On the side of a welding robot's wrist a toothed belt runs in the open and needs a cover, 1,500 a year. Take the wrist's flat aluminium cheek as zero height and x from the joint's axis. Pulleys of 32 mm stand at x = 0 and −117.5 and reach 15.5 mm high; a tensioning tab at x = −60 reaches 16 mm. Round the joint a reducer's flange 70 mm across stands 6 mm high, bevelled to 68 mm over its upper 3 mm. The cheek is 80 mm wide at the joint, where it ends in a round nose at x = 43, and 88 mm wide from x = −120 to −174, where the wrist's body steps up 20 mm. M4 threads 11.5 mm deep lie at (−166, 0) and at x = −30, −72, −115 and −158, 31 mm either side of the line; at x = −30 the cheek is only 10 mm thick, and they run right through. A foam gasket must end up 1 mm thick under the rim. The wrist enters narrow frames, so keep below 25 mm. Spatter, splashes and knocks are normal.

The cover is a shallow curved shell that has to repeat closely at 1,500 a year, which suits injection moulding. PC-ABS takes knocks, and the V0 grade goes out by itself after spatter.

It stands 20 mm above the cheek with a 2.4 mm wall, which keeps more than 1 mm over pulleys and tab, and about 1 mm round the flange's bevel. Its sides lean in and it has no undercuts, so a mould of two plates is enough.

The nine screws sit in pockets, with their washers bearing 4.5 mm above the cheek. That keeps them below the surface, where frames can't catch them, and allows short M4 × 14 screws. Under each one a pad 6.9 mm across reaches through the gasket to the metal. It sets the 1 mm gap and lets the screw be tightened without crushing foam or bending the rim. The pad is plastic and bears on only 20 mm², so tighten to 0.5 N m, which presses it with about 30 MPa; the usual 3 N m for M4 would crush it.

Thin ribs, 1.5 mm at their edge, tie the eight side pockets to the nearest wall; the rear one runs into its wall. Inside, the rear wall is blended with a 1.5 mm radius.

The part in CadQuery (millimetres):

```python
"""Belt cover. The cheek lies at y = 45, and height above it runs along +y; x is measured from the joint's axis."""

import math
import cadquery as cq

DRAFT = 1.2
GASKET = 1
CLEAR = {4: 4.5}
NOSE = 45
WRIST_ROWS = [(-326, -51, 51, -51, 51, 2), (-300, -52, 52, -51, 51, 2), (-240, -57, 57, -52, 52, 2.3), (-170, -63, 65, -51, 51, 2.9),
              (-120, -63, 65, -50, 50, 3.2), (-60, -63, 65, -46, 46, 3.7), (0, -62, 65, -42, 42, 4.5)]
CHEEK_Y = 45
SHELL_WALL, SHELL_SEAT, COVER_PAD = 2.4, 49.5, 6.9
SHELL_BLEND = 1.5  # inside the rear wall
SHELL_REAR = -174
SCREWS = [(-166, 0), *[(x, s * 31) for x in (-30, -72, -115, -158) for s in (1, -1)]]


def polar(r, angle):
    return r * math.cos(math.radians(angle)), r * math.sin(math.radians(angle))


def turned(profile, x, z):
    """A profile of (r, y) revolved about a screw's axis."""
    return cq.Workplane("XY", origin=(x, 0, z)).polyline(profile).close().revolve(360, (0, 0), (0, 1))


def section(x, y0, y1, z0, z1, power):
    """The outline across x. power: 2 an ellipse, 4 nearly square. Full outlines lean in from the parting at z = 0."""
    y, half, edges = (y0 + y1) / 2, (y1 - y0) / 2, []
    for high in (z1, z0):
        lean = math.tan(math.radians(1.5)) * abs(high) * min(power - 2, 1)
        turns = [k * math.pi / 400 for k in range(401)]
        rise = [math.sin(t) ** (2 / power) if 0 < k < 400 else 0 for k, t in enumerate(turns)]
        fine = [cq.Vector(x, y + (half - lean * r) * math.copysign(abs(math.cos(t)) ** (2 / power), math.cos(t)), high * r)
                for t, r in zip(turns, rise)]
        run = [0]
        for a, b in zip(fine, fine[1:]):
            run.append(run[-1] + (b - a).Length)
        points = [fine[0]]
        for k in range(1, 12):
            s = run[-1] * k / 12
            i = sum(r <= s for r in run) - 1
            points.append(fine[i] + (fine[i + 1] - fine[i]) * ((s - run[i]) / (run[i + 1] - run[i])))
        points.append(fine[-1])
        ways = [cq.Vector(0, -lean, way * high).normalized() * (run[-1] / 12) for way in (1, -1)]
        edges.append(cq.Edge.makeSpline(points, tangents=ways, parameters=list(range(13)), scale=False))
    return cq.Wire.assembleEdges(edges)


def sculpted(rows, count=20):
    """A smooth solid along x, lofted at even steps on curves that pass through the rows and never overshoot them."""
    steps = [math.hypot(b[0] - a[0], max(abs(v - u) for u, v in zip(a[1:5], b[1:5]))) for a, b in zip(rows, rows[1:])]
    rates = [[(v - u) / h for u, v in zip(a, b)] for a, b, h in zip(rows, rows[1:], steps)]
    slopes = [rates[0], *([2 * p * q / (p + q) if p * q > 0 else 0 for p, q in zip(a, b)] for a, b in zip(rates, rates[1:])), rates[-1]]
    wires = []
    for i in range(count):
        s, k = i * sum(steps) / (count - 1), 0
        while k < len(steps) - 1 and s > steps[k]:
            s, k = s - steps[k], k + 1
        t, h = s / steps[k], steps[k]
        row = [(1 + 2 * t) * (1 - t) ** 2 * a + t * (1 - t) ** 2 * h * p + t * t * (3 - 2 * t) * b + t * t * (t - 1) * h * q
               for a, b, p, q in zip(rows[k], rows[k + 1], slopes[k], slopes[k + 1])]
        wires.append(section(*row))
    return cq.Workplane(obj=cq.Solid.makeLoft(wires))


def wrist_skin(wall=0):
    """Body and covers as one form; the nose is a barrel about the joint's axis."""
    _, y0, y1, _, high, power = WRIST_ROWS[-1]
    middle, half = (y0 + y1) / 2, (y1 - y0) / 2 - wall
    rows = [(x, a + wall, b - wall, c + wall, d - wall, n) for x, a, b, c, d, n in WRIST_ROWS]
    for angle in range(10, 90, 10):
        low, along = polar(1, angle)
        wide = half * (1 - along ** power) ** (1 / power)
        rows.append(((NOSE - wall) * along, middle - wide, middle + wide, (wall - high) * low, (high - wall) * low, power))
    return sculpted(rows, 40)


def screw_tie(x, y, z, half):
    """A strip from a cover's screw out to the nearest wall."""
    toward = (0, 0, math.copysign(1, z)) if z else (math.copysign(1, x), 0, 0)
    strip = (
        cq.Sketch()
        .push([(10 - half / 2, 0)])
        .rect(20 + half, 2 * half)
        .reset()
        .vertices()
        .fillet(0.9 * half)
    )
    plane = cq.Plane(origin=(x, y, z), xDir=toward, normal=(0, 1, 0))
    return cq.Workplane(plane).placeSketch(strip).extrude(24, taper=-DRAFT)


def beyond(rear, y):
    """All that lies above y and ahead of the rear wall."""
    return (
        cq.Workplane("ZX", origin=(0, y, 0))
        .center(0, (rear + 100) / 2)
        .rect(160, 100 - rear)
        .extrude(30, taper=DRAFT)
    )


rim = CHEEK_Y + GASKET

# A wrist cover's outer form with its screw pockets
outer = wrist_skin().intersect(beyond(SHELL_REAR + 0.4, rim))
pocket = [(0, rim - 1), (CLEAR[4] / 2, rim), (CLEAR[4] / 2 + 0.1, SHELL_SEAT), (4, SHELL_SEAT), (4.4, 70), (0, 70)]
for x, z in SCREWS:
    outer = outer.cut(turned(pocket, x, z))

# The room inside it
room = wrist_skin(SHELL_WALL).intersect(beyond(SHELL_REAR + 0.4 + SHELL_WALL, rim - 1))
room = room.faces("<X").edges("not %LINE").fillet(SHELL_BLEND)
for x, z in SCREWS:
    room = room.cut(screw_tie(x, rim - 2, z, 0.7))
for x, z in SCREWS:
    room = room.cut(turned([(0, rim - 2), (5.8, rim - 2), (6.4, 72), (0, 72)], x, z))

cover = outer.cut(room)

# The pads that stand through its gasket
pad = [(CLEAR[4] / 2 + 0.05, CHEEK_Y), (COVER_PAD / 2 - 0.05, CHEEK_Y), (COVER_PAD / 2, rim), (CLEAR[4] / 2, rim)]
for x, z in SCREWS:
    cover = cover.union(turned(pad, x, z))

result = cover
```
